Two satellite receivers stand above a drone's arms, each on a 6 mm rod, and this piece holds the rod upright. It stands on a 12 x 12 mm flat with an M5 thread in its middle; the thread runs 11 mm down to a thin arm tube, which must not be touched. The rod is to start 10 mm above the flat, and its 40 g receiver sits 104 mm above it, where it may get a 5 N knock in handling, outdoors and in rain. We need 200 a year.

Everything here lies on one axis: thread, body and rod. So it is turned in one piece from 6061-T6 bar, with the stud as part of the body and no separate screw to work loose. It is anodised with the thread masked.

The stud is 7 mm long, which leaves 4 mm to the arm tube. A relief 1.5 mm long under the shoulder lets the body seat squarely on the flat. That neck, 3.7 mm across, is the weakest place: 5 N × 104 mm over 5.05 mm³ gives 103 MPa, well under the alloy's yield of about 275 MPa.

The body is 11 mm across, just inside the 12 mm flat, and 24 mm long. A 6.1 mm socket, 14 mm deep, takes the rod with a thin gap for adhesive. It leaves 10 mm of solid metal below and a 2.4 mm wall around.

A smooth round body would give a spanner no hold, so the stud could only be tightened by finger, and the arm's vibration might unscrew it. So the body has two flats 9 mm across, milled from 2 to 8 mm above the shoulder where the metal is solid. The stud goes in with low-strength threadlocker, since a stronger grade could twist the neck off when the foot is taken out again, and is tightened to 1 N m and no more. That pulls the neck with about 1000 N, or 92 MPa over its 10.9 mm², which with the knock's 103 MPa makes 195 MPa, still under yield; the 5 to 6 N m usual for a steel M5 would tear it off.

CAD program (OpenSCAD, mm):

```openscad
// Mast foot.

$fn = 96;

eps = 0.01;

PITCH = 0.8;
MAST_BASE = [11, 24];
MAST_STUD = 5;
MAST_ROD = 6;
MAST_SOCKET = 14;
STUD_L = 7;
STUD_RELIEF = 1.5;
MAST_FLATS = [9, 2, 8];  // across, and from where to where above the shoulder; for a spanner, at 1 N m and no more

d = MAST_BASE[0];
length = MAST_BASE[1];
stud = MAST_STUD / 2;
neck = MAST_STUD / 2 - 0.8 * PITCH;

module body() {
    rotate_extrude()
        polygon([
            [0, -STUD_L], [stud - 0.4, -STUD_L], [stud, 0.4 - STUD_L],
            [stud, -STUD_RELIEF], [neck, -STUD_RELIEF], [neck, 0],
            [d / 2, 0], [d / 2, length - 0.5], [d / 2 - 0.5, length], [0, length]
        ]);
}

module socket() {
    translate([0, 0, length - MAST_SOCKET])
        cylinder(d = MAST_ROD + 0.1, h = MAST_SOCKET + eps);
}

module flats() {
    across = MAST_FLATS[0];
    low = MAST_FLATS[1];
    high = MAST_FLATS[2];
    for (side = [-1, 1])
        translate([side * (across + d) / 2, 0, (low + high) / 2])
            cube([d, d, high - low], center = true);
}

difference() {
    body();
    socket();
    flats();
}
```
